Please design the sun pinion between the elbow motor and its reducer. In the reducer three equal gears stand 120° apart round it, each with 54 teeth of module 1.25 (20°), 12 mm wide, on centres 45 mm from the motor's axis.

From the shaft's collar: the three gears lie between 64 and 76 mm, and a lip seal for a 40 mm track runs from 4 to 11 mm. The reducer's carrier begins at 77 mm, with a 30 mm bore round the axis. The motor shaft is 24 mm in diameter and 34 mm long, has an 8 x 7 key and an M6 thread in its end. The pinion enters through the seal together with the motor.

It sees 29 N m at peak and up to 4,000 rpm, with grease on the gear side and a dry motor on the other. Quantity: 800 a year.

With 45 mm centres and 54 teeth, the pinion gets 18 teeth. Its three meshes share the load: 29 / 0.01125 / 3 = 860 N each, or about 185 MPa at the tooth root. Their sideways forces cancel out, so the motor shaft can carry the pinion without a further bearing.

The piece is 16MnCr5, turned, hobbed and case-hardened. The hub is 40 mm across and ground, because the seal's lip runs on it. A chamfer at its front leads the lip on, and the 25 mm teeth pass the seal freely.

The teeth run from 63 to 77 mm, 1 mm past the gears on each side. Between hub and teeth an 18.9 mm waist lies below the root, so the hob can run out. It sees only about 22 MPa in torsion. The socket is 35 mm deep, 1 mm more than the shaft, with a relief groove where the keyway ends. A 6.6 mm hole runs on to the front face, where the screw's head bears. Through this hole and the keyway grease could get round the lip seal to the motor, so the head is laid in liquid sealant. It goes under the head on the bench, on degreased faces, before the motor is fitted, and is renewed whenever the screw has been out.

The model, in CadQuery:

```python
"""J3 input gear."""

import math
import cadquery as cq

LEAD_IN = 0.6
CLEAR = {3: 3.4, 4: 4.5, 5: 5.5, 6: 6.6, 8: 9, 10: 11, 12: 13.5, 16: 17.5}
SHAFT, COLLAR, REACH = 24, 6, 40  # the medium motor's
KEY_WIDTH, KEY_HEIGHT, KEY_SEAT = 8, 7, 4  # DIN 6885, form A
MODULE, TEETH, WIDTH, THIN = 1.25, 18, 14, 0.12


def flank(module, teeth, thin):
    """(radius, half the tooth's angle) at root, start of the involute, its middle and tip; 20 degrees."""
    pitch, angle = module * teeth / 2, math.radians(20)
    base, root, tip = pitch * math.cos(angle), pitch - 1.25 * module, pitch + module
    start = max(base, root)

    def half(r):
        roll = math.acos(min(base / r, 1))
        return (math.pi * module / 2 - thin) / (2 * pitch) + math.tan(angle) - angle - math.tan(roll) + roll
    return [(r, half(r)) for r in (root, start, 0.55 * start + 0.45 * tip, tip)]


def toothed(body, z):
    """Cuts the gaps of a spur gear from z upward; a tooth lies on +x."""
    step, points = math.pi / TEETH, flank(MODULE, TEETH, THIN)
    points.append((points[-1][0] + 1, points[-1][1]))
    low, high = ([(r * math.cos(step + s * (step - a)), r * math.sin(step + s * (step - a))) for r, a in points] for s in (-1, 1))
    gap = (
        cq.Workplane("XY", origin=(0, 0, z))
        .moveTo(*low[0])
        .lineTo(*low[1])
        .threePointArc(low[2], low[3])
        .lineTo(*low[4])
        .lineTo(*high[4])
        .lineTo(*high[3])
        .threePointArc(high[2], high[1])
        .lineTo(*high[0])
        .close()
        .extrude(WIDTH)
        .val()
    )
    gaps = cq.Workplane("XY").polarArray(0, 0, 360, TEETH).eachpoint(lambda loc: gap.moved(loc))
    return body.cut(gaps)


C = LEAD_IN
HUB, LENGTH, SCREW = 40, 77, 6  # its screw's head is laid in liquid sealant, which keeps grease out of the socket
RELIEF = 4

tip_d = MODULE * (TEETH + 2)
root_d = MODULE * (TEETH - 2.5)
keyway_top = SHAFT / 2 + KEY_HEIGHT - KEY_SEAT + 0.2
socket_depth = REACH - COLLAR + 1


def input_gear_profile():
    """The half section as (radius, z); z = 0 on the motor shaft's collar."""
    deep, teeth = socket_depth, LENGTH - WIDTH
    tip, bore, hole, hub = tip_d / 2, SHAFT / 2, CLEAR[SCREW] / 2, HUB / 2
    waist = (root_d - 0.5) / 2  # the waist is as long as the hob runs out
    relief = math.ceil(2 * math.hypot(keyway_top, KEY_WIDTH / 2)) / 2
    return [
        (bore + C, 0), (hub - C, 0), (hub, C),
        (hub, deep + 3), (hub - 2, deep + 5), (waist, deep + 5),
        (waist, teeth), (tip, teeth), (tip, LENGTH - C), (tip - C, LENGTH),
        (hole, LENGTH), (hole, deep),
        (relief, deep), (relief, deep - RELIEF), (bore, deep - RELIEF), (bore, C),
    ]


piece = cq.Workplane("XZ").polyline(input_gear_profile()).close().revolve(360, (0, 0, 0), (0, 1, 0))
piece = toothed(piece, LENGTH - WIDTH)

# a single-tooth broach cuts it, and runs out in the relief groove
keyway = cq.Workplane("XY").box(keyway_top, KEY_WIDTH, socket_depth - RELIEF / 2, centered=(False, True, False))
piece = piece.cut(keyway)

result = piece
```
